At the gearbox end of a small motor, this shield holds the front ball bearing and centres it in the motor's tube. Measure from its front face, rearward positive. An adapter ring bolts to that face with two M3 screws, upright on a 34 mm circle, reaching 6.9 mm in. Two more M3 screws, which hold the ring to the gearbox, end 0.2 mm in front of the face, 12 mm from the axis. The ring's 16 mm nose enters 1 mm and clamps the bearing, which is 16 x 5 mm and takes 121 N of thrust both ways. The tube starts at 2.3. It is 45 mm outside and bored 41.4 for 4.5 mm, then 40, with a notch for a 2 mm pin at 3.8, 65 degrees below level on the right, seen from the rear. Two M3 bolts from the rear end at 7.8, level on the same circle. Upright magnets start at 14.5, and windings of 12.9 mm radius start at 10.3. The rotor has only 0.5 mm of air round it. 20,000 a year.

With 0.5 mm of air gap, the bearing and the tube must share one axis. The shield is die cast in A380, then its face, bearing seat and spigot are turned in one clamping.

The seat is 6 mm deep and ends at a lip 1.5 mm thick with a 12 mm bore, which takes the thrust toward the rear. The adapter ring takes it the other way. A spigot of 41.36 mm, 3.2 long, enters the tube.

Four cast lugs give the M3 threads their length, since the plate is only 2.3 mm thick. The level pair stands 13 mm high, to give the rear bolts 4.4 mm of thread, and has funnels 0.8 mm deep because the bolts arrive blind. The upright pair stops at 11 mm, in front of the magnets. Lugs 6.6 mm across on this circle leave 1 mm to the windings. Their backs are trimmed to 39.6 mm to enter the tube's 40 mm bore.

The model, in CadQuery:

```python
"""Front shield."""

import math
import cadquery as cq

STOCK = 0.3  # left on cast faces that are machined
ROOT_R = 0.5  # at the roots of cast walls, bosses and ribs
M3 = 3
LEAD_IN = 0.3
SLIP = 0.02
SHIELD_D, FRONT_LIP = 44.5, 2.3
TUBE_D = 45
BOLT_PCD = 34  # ring screws upright, through bolts level
REGISTER_D = 41.4
RING_BORE = 12
BEARING_D = 16
BEARING_W = 5
FRONT_SEAT_AT = 1
HUB_D = 20
HUB_LIP = 1.5
FRONT_SPIGOT_L, SPIGOT_BORE = 3.2, 37.4
LUG_D, LUG_H, SHORT_LUG_H, LUG_LEAD_IN = 6.6, 13, 11, 0.8  # the short lugs stand before the magnets, the long ones catch the through bolts
LUG_SPAN = 39.6  # over the lugs' backs, which enter the tube's bore
RELIEF_ID, RELIEF_OD, RELIEF_DEPTH = 19.6, 28.6, 0.5  # in the front face, over the tips of the screws that hold the adapter ring to the gearbox
AL_OUTER_DRAFT = 2
AL_INNER_DRAFT = 2.5
CLOCK_PIN_D = 2
CLOCK_PIN_L = 4
CLOCK_PIN_AT = 1.5
CLOCK_ANGLE = -65
SPIGOT_D = REGISTER_D - 2 * SLIP
FRONT_SEAT_END = FRONT_SEAT_AT + BEARING_W


def slope(angle):
    return math.tan(math.radians(angle))


def half_section(*corners):
    """A turned outline from (diameter, z) or (diameter, z, radius) corners, to be revolved about z."""
    points = [(d / 2, z) for d, z, *_ in corners]
    section = cq.Sketch().polygon(points + points[:1])
    for d, z, radius in (corner for corner in corners if len(corner) == 3):
        section = section.reset().vertices(cq.selectors.NearestToPointSelector((d / 2, z, 0))).fillet(radius)
    return cq.Workplane("XZ").placeSketch(section.reset())


def filleted_boss(d, start, end, angle):
    """A boss along z with a fillet at its root; its foot lies in the wall."""
    foot, foot_d = start - math.copysign(ROOT_R, end - start), d + 2.2 * ROOT_R
    return half_section((0, foot), (foot_d, foot), (foot_d, start), (d, start, ROOT_R), (d - 2 * abs(end - start) * slope(angle), end), (0, end)).revolve()


def bore_tool(d, start, end, lead_in=LEAD_IN):
    """A flat-ended bore along z, with a chamfer at its mouth."""
    way = math.copysign(1, end - start)
    return half_section((0, start - way), (d + 2 * lead_in, start - way), (d + 2 * lead_in, start), (d, start + way * lead_in), (d, end), (0, end)).revolve()


def on_bolt_circle(body, start_angle):
    """Two of a body, opposite each other on the bolt circle."""
    return (
        cq.Workplane("XY")
        .polarArray(BOLT_PCD / 2, start_angle, 360, 2)
        .eachpoint(lambda place: body.val().moved(place))
    )


def clock_pin_place(z):
    """A clocking pin's inner end, so far along the motor's axis, with its own z pointing outward."""
    return cq.Location((0, 0, 0), (0, 0, 1), CLOCK_ANGLE) * cq.Location((TUBE_D / 2 - 0.1 - CLOCK_PIN_L, 0, z), (0, 1, 0), 90)


FRONT_PIN = clock_pin_place(FRONT_LIP + CLOCK_PIN_AT)


def front_shield_casting():
    rim, seat_end = FRONT_LIP + FRONT_SPIGOT_L, FRONT_SEAT_END
    hub_end = seat_end + HUB_LIP
    outer, inner = 2 * slope(AL_OUTER_DRAFT), 2 * slope(AL_INNER_DRAFT)  # on a diameter
    spigot_d, seat_d = SPIGOT_D + 2 * STOCK, BEARING_D - 2 * STOCK
    casting = half_section(
        (seat_d, -STOCK), (RELIEF_ID - 0.5, -STOCK), (RELIEF_ID, RELIEF_DEPTH, ROOT_R), (RELIEF_OD, RELIEF_DEPTH, ROOT_R), (RELIEF_OD + 0.5, -STOCK),
        (SHIELD_D - outer * (FRONT_LIP + 2 * STOCK), -STOCK), (SHIELD_D, FRONT_LIP + STOCK),
        (spigot_d + outer * FRONT_SPIGOT_L, FRONT_LIP + STOCK), (spigot_d, rim), (SPIGOT_BORE, rim),
        (SPIGOT_BORE - inner * FRONT_SPIGOT_L, FRONT_LIP, ROOT_R), (HUB_D + inner * (hub_end - FRONT_LIP), FRONT_LIP, ROOT_R), (HUB_D, hub_end),
        (RING_BORE, hub_end), (RING_BORE + inner * (HUB_LIP + STOCK), seat_end - STOCK),
        (seat_d - inner * seat_end, seat_end - STOCK),
    ).revolve()
    for angle, height in ((0, LUG_H), (90, SHORT_LUG_H)):  # lugs for the screws, by which the lathe holds it too
        casting = casting.union(on_bolt_circle(filleted_boss(LUG_D, FRONT_LIP, height, AL_OUTER_DRAFT), angle))
    return casting.cut(half_section((LUG_SPAN, rim), (TUBE_D, rim), (TUBE_D, LUG_H), (LUG_SPAN - outer * (LUG_H - rim), LUG_H)).revolve())


rim = FRONT_LIP + FRONT_SPIGOT_L
shield = (
    front_shield_casting()
    .intersect(cq.Workplane("XY").circle(TUBE_D).extrude(2 * LUG_H))
    .cut(half_section((SPIGOT_D, FRONT_LIP), (TUBE_D, FRONT_LIP), (TUBE_D, rim), (SPIGOT_D - 2 * LEAD_IN, rim), (SPIGOT_D, rim - LEAD_IN)).revolve())
    .cut(bore_tool(BEARING_D, 0, FRONT_SEAT_END))
    .cut(on_bolt_circle(bore_tool(M3, LUG_H, 0, LUG_LEAD_IN), 0))  # for the through bolts, with a funnel
    .cut(on_bolt_circle(bore_tool(M3, 0, SHORT_LUG_H), 90))  # for the ring screws
    .cut(cq.Workplane(cq.Plane(FRONT_PIN)).circle(CLOCK_PIN_D / 2).extrude(CLOCK_PIN_L + 1))
)

result = shield
```
